Behind its two driven wheels, a 300 g toy robot rests on one small idle wheel, needed 200,000 times a year. The wheel turns on a fixed steel pin, 2 mm across and 14 mm long, whose axis lies 11 mm above the floor. Around it the body leaves a slot about 9.9 mm wide and an arch of 11.5 mm radius about the pin. It carries about 0.7 N and rolls at 0.2 m/s. It can't steer, so when the robot spins on the spot it must slide sideways over hard floors without holding the robot back or leaving marks. Dust and hair will get in, and nobody will oil it.

Sliding matters more here than grip, so the wheel is hard acetal with no tyre. Acetal also runs dry on steel, which spares a bush.

The radius of 11 mm follows from the pin's height. The bore is 2.2 mm, loose enough to turn with some dust in it. The hub is 9.2 mm long and stands 0.3 mm proud of the rim on each side, so only the small hub can rub on the slot's walls, with about 0.35 mm free per side.

The tread is crowned: it falls away toward both edges, so the rim's corners stay 1.3 mm off the floor when the wheel slides sideways. The wheel runs on a band 3 mm wide with 48 fine ribs. Square ends would stand 0.3 mm above the tread beside them, and their corners could catch on joints and mark the floor. So both ends of every rib are rounded to a radius of 0.25 mm, which leaves 2.5 mm of the band's width on the floor.

The wheel is injection moulded and parted on its middle plane. Between hub and rim the web is only 2.8 mm thick, which saves material and lessens the sinking of the tread as it cools. The rim is 2.6 mm thick at most, less than the web, so the middle of the tread may still sink slightly; the wheel then runs on the outer parts of the band, one more reason to round the ribs' ends.

The model, in CadQuery:

```python
"""Tail wheel. The origin is its centre, and z runs along the pin."""

import math
import cadquery as cq

TAIL_R = 11
TAIL_W, TAIL_PIN = 8.6, (2, 14)
RUN = 0.2


def polar(radius, angle, about=(0, 0)):
    return about[0] + radius * math.cos(math.radians(angle)), about[1] + radius * math.sin(math.radians(angle))


half, band, ribs = TAIL_W / 2, 1.8, 48
wheel = (
    cq.Workplane("XZ")
    .polyline([(TAIL_R - 0.3, 0), ((TAIL_PIN[0] + RUN) / 2, 0), ((TAIL_PIN[0] + RUN) / 2, half + 0.3),
               (2.4, half + 0.3), (2.5, 1.4), (TAIL_R - 2.6, 1.4), (TAIL_R - 2.5, half), (TAIL_R - 1.3, half)])
    .threePointArc((TAIL_R - 0.6, half - 1.1), (TAIL_R - 0.3, band))
    .close()
    .revolve(360, (0, 0, 0), (0, 1, 0))
    .mirror("XY", union=True)
)

# the band, rounded so that no rib's end catches when the wheel slides sideways
tread = (
    cq.Workplane("XY", origin=(0, 0, 0.3 - band))
    .circle(TAIL_R)
    .circle(TAIL_R - 1)
    .extrude(2 * (band - 0.3))
    .edges("%CIRCLE")
    .fillet(0.25)
)

# grooves part the band into ribs, and stay clear of the tread
grooved = (
    cq.Workplane("XY", origin=(0, 0, -TAIL_W))
    .polyline([polar(r, 360 / ribs * (k + f)) for k in range(ribs)
               for f, r in ((-0.2, TAIL_R + 0.1), (0.2, TAIL_R + 0.1), (0.5, TAIL_R - 0.27))])
    .close()
    .extrude(2 * TAIL_W)
)

result = wheel.union(tread).intersect(grooved)
```
